Four cables leave a turning joint and cross a circuit board to their plugs. The joint twists them by up to 175° each way, and none of that may pull on a plug. Design the clamp that holds them to the board.
- Cables side by side, placed from the clamp's middle: 2.7 mm at −3.5, 2.7 mm at −0.8, 2.9 mm at 2.0 and 1.3 mm at 4.2 mm.
- They lie on a rubber pad, 10 mm across the row, 5 mm along the cables and 2 mm thick, stuck to the board.
- Two spacers tapped M2 stand 1.5 mm above the board, 8.5 mm either side of the middle.
- A cover lies 6.3 mm above the board.
- The clamp must not conduct or cut the insulation, and must come off for repairs.
- 6,000 a year, in a closed, dry housing.

At 6,000 a year a small insulating clamp suits injection moulding. I choose PA6-GF30, because the glass keeps a thin bridge stiff over the cables.

Two ears, 1.5 mm thick, sit on the spacers, so the screws stop at a fixed height and can't crush the cables. The window below the bridge is 2.9 mm high over the three thick cables. With the 1.5 mm spacers and the 2 mm pad that leaves 2.4 mm: the 2.7 mm cables are squeezed by 0.3 mm and the 2.9 mm one by 0.5 mm. Under a level roof the 1.3 mm cable would lie loose, so the roof steps down to 1.5 mm there and squeezes it by 0.3 mm as well.

The saddle is 5 mm wide, like the pad, and 4.3 mm high. Its top lies 5.8 mm above the board, 0.5 mm under the cover. The bridge has 1° of draft outside, and the window opens downward, so the mould needs no slides.

The cables are pressed against the roof's edges where they enter and leave, and sharp edges of glass-filled plastic could cut the insulation there. So both edges have a 0.5 mm radius, at both heights of the roof. That leaves the full squeeze on the middle 4 mm of the 5 mm pad. The 1.4 mm thick bridge keeps at least 0.9 mm above the radius, and it still needs no slides.

CAD program (build123d, mm):

```python
"""Loom saddle. With its ears down on the spacers, its stepped roof presses every line into the pad.

z = 0 is the top of the spacers, 1.5 mm above the board; the cables run along X."""

import math
from types import SimpleNamespace
from build123d import *

CLEAR = {2: 2.4, 2.5: 2.9, 3: 3.4, 4: 4.5, 5: 5.5, 6: 6.6}
POWER_PINS = (2.5, -2.5)
PLUS, MINUS, BUS, SAFE = LOOM = [SimpleNamespace(d=d, finish=f"{colour} plastic", row=row, spot=spot, pin=pin) for d, colour, row, spot, pin in (
    (2.7, "red", -3.5, (-1.3, -2.8), POWER_PINS[0]), (2.7, "black", -0.8, (1.2, -0.6), POWER_PINS[1]),
    (2.9, "blue", 2, (-1.3, 1.8), -1.1), (1.3, "orange", 4.2, (1.2, 3.3), -3.75))]
SADDLE_SCREWS = ((0, -8.5), (0, 8.5))
SADDLE_W, SADDLE_L, SADDLE_H, SADDLE_EAR, SADDLE_DRAFT, SADDLE_ROUND = 5, 12.6, 4.3, 1.5, 1, 0.5
PAD_L, PAD_T, PAD_BITE = 10, 2, 0.3
NUT_H = 1.5


def tan(degrees):
    return math.tan(math.radians(degrees))


class Round(float):
    """In a profile, a corner that is rounded to this radius; a plain number chamfers it."""


def outline(profile):
    """A closed profile of (r, z[, corner]) as (r, z, radius of the arc that ends there: + turns left, 0 is a line)."""
    points = []
    for before, corner, after in zip(profile[-1:] + profile[:-1], profile, profile[1:] + profile[:1]):
        if len(corner) == 2:
            points.append((*corner, 0))
            continue
        at, size = Vector(corner[:2]), corner[2]
        back, on = (Vector(before[:2]) - at).normalized(), (Vector(after[:2]) - at).normalized()
        rounded = isinstance(size, Round)
        leg = size / tan(back.get_angle(on) / 2) if rounded else size
        start, end = at + back * leg, at + on * leg
        points += [(start.X, start.Y, 0), (end.X, end.Y, math.copysign(size, on.cross(back).Z) if rounded else 0)]
    return points


def section(profile):
    """The half section of a piece that is turned about Z."""
    points = outline(profile)
    with BuildSketch(Plane.XZ) as half:
        with BuildLine():
            for start, end in zip(points[-1:] + points[:-1], points):
                if end[2]:
                    RadiusArc(start[:2], end[:2], -end[2])
                else:
                    Line(start[:2], end[:2])
        make_face()
    return half.sketch


def turned(profile, mode=Mode.ADD):
    """A profile revolved about the Z of each current location."""
    with BuildPart(mode=Mode.PRIVATE) as body:
        revolve(section(profile), Axis.Z)
    add(body.part, mode=mode)


def plain_hole(d, depth, above=0):
    turned([(0, above), (0, -depth), (d / 2, -depth), (d / 2, above)], Mode.SUBTRACT)


def saddle_blank():
    with BuildPart() as body:
        with BuildSketch():
            SlotCenterPoint((0, 0), SADDLE_SCREWS[1], SADDLE_W)
        extrude(amount=SADDLE_EAR)
        with BuildSketch(Plane.XY.offset(SADDLE_EAR)):
            Rectangle(SADDLE_W, SADDLE_L)
        extrude(amount=SADDLE_H - SADDLE_EAR, taper=SADDLE_DRAFT)
    return body.part


high, low = (PAD_T - PAD_BITE + line.d - NUT_H for line in (PLUS, SAFE))
side, step_y = PAD_L / 2 + 0.1, SAFE.row - SAFE.d / 2
with BuildPart() as body:
    add(saddle_blank())
    with BuildSketch(Plane.YZ) as window:
        Polygon((-side, 0), (side, 0), (side - 0.1, low), (step_y + 0.1, low), (step_y, high), (0.1 - side, high), align=None)
        fillet(window.vertices().filter_by_position(Axis.Y, low / 2, high), 0.3)
    extrude(amount=SADDLE_W, both=True, mode=Mode.SUBTRACT)
    # both heights of the roof are rounded where the cables enter and leave, as far as the rounds in the window's corners
    for roof, start, end in ((high, 0.4 - side, step_y - 0.3), (low, step_y, side - 0.4)):
        with BuildSketch(Plane.XZ.offset(-end)), Locations((0, roof)):
            Rectangle(2 * SADDLE_W, 2 * SADDLE_ROUND)
            RectangleRounded(SADDLE_W, SADDLE_H, SADDLE_ROUND, align=(Align.CENTER, Align.MIN), mode=Mode.SUBTRACT)
        extrude(amount=end - start, mode=Mode.SUBTRACT)
    with Locations((0, 0, SADDLE_EAR)), Locations(*SADDLE_SCREWS):
        plain_hole(CLEAR[2], SADDLE_EAR)

result = body.part
```
